Flat electric strips heat the steel walls of an oven from outside, and each needs a layer that keeps its live ribbon off the wall yet lets the heat through; 1,800 layers a year. From the strip's middle, the ribbon is wound on two cards 30 mm wide, centred 27 to either side, and reaches 42 across and 272 along; between the cards, at 0 and ±190 along, stand three clamping studs on base plates 15 across, 38 along and 2 thick, which are welded to the wall and must end level with the top of the wound cards, themselves 1 mm thick. The free wall is 110 × 600 mm, the ribbon carries 220 V, gives up to 330 W and reaches 365 °C, and the steel grows more than the insulation does.

Insulation at 220 V and 365 °C, in a layer thin enough to pass heat, points to mica sheet.

The studs' base plates fix the thickness. They are 2 mm thick and the wound cards 1 mm, so a 1 mm bed brings both to the same level. If all 330 W went through it under the two cards, each wound over about 530 mm, the mean drop would be 330 / (2 × 0.03 × 0.53) × 0.001 / 0.3 = 35 K, which is acceptable.

The sheet measures 92 × 570 mm. It reaches about 4 mm past the ribbon at the sides and at least 13 mm at the ends, so that the current has no short path round the edge.

Three windows of 17 × 42 mm let the base plates through, with 1 mm of room at each side and 2 mm at each end for the wall's growth and the welder's tolerance. About 3.4 mm of mica remains between each window and the ribbon.

At 1,800 a year, a steel-rule die that cuts outline and windows in one stroke pays.

The part in build123d (millimetres):

```python
"""Deck heater bed."""

from build123d import *

STUD_WINDOW = (17, 42, 4)
HEATER_W, MICA_T, MICA_CORNER = 92, 1, 2  # the sheet's width, thickness and corner radius
DECK_HEATER = (570, 3)


def plate(w, h, t, radius=2):
    with BuildSketch() as blank:
        RectangleRounded(w, h, radius)
    extrude(blank.sketch, t)


def stud_row(heater):
    length, count = heater
    return [(0, (k - (count - 1) / 2) * length / count) for k in range(count)]


def windows(size, spots, t):
    with BuildSketch() as slots:
        with Locations(*spots):
            RectangleRounded(*size)
    extrude(slots.sketch, t, mode=Mode.SUBTRACT)


heater = DECK_HEATER

with BuildPart() as bed:
    plate(HEATER_W, heater[0], MICA_T, MICA_CORNER)
    windows(STUD_WINDOW, stud_row(heater), MICA_T)

result = bed.part
```
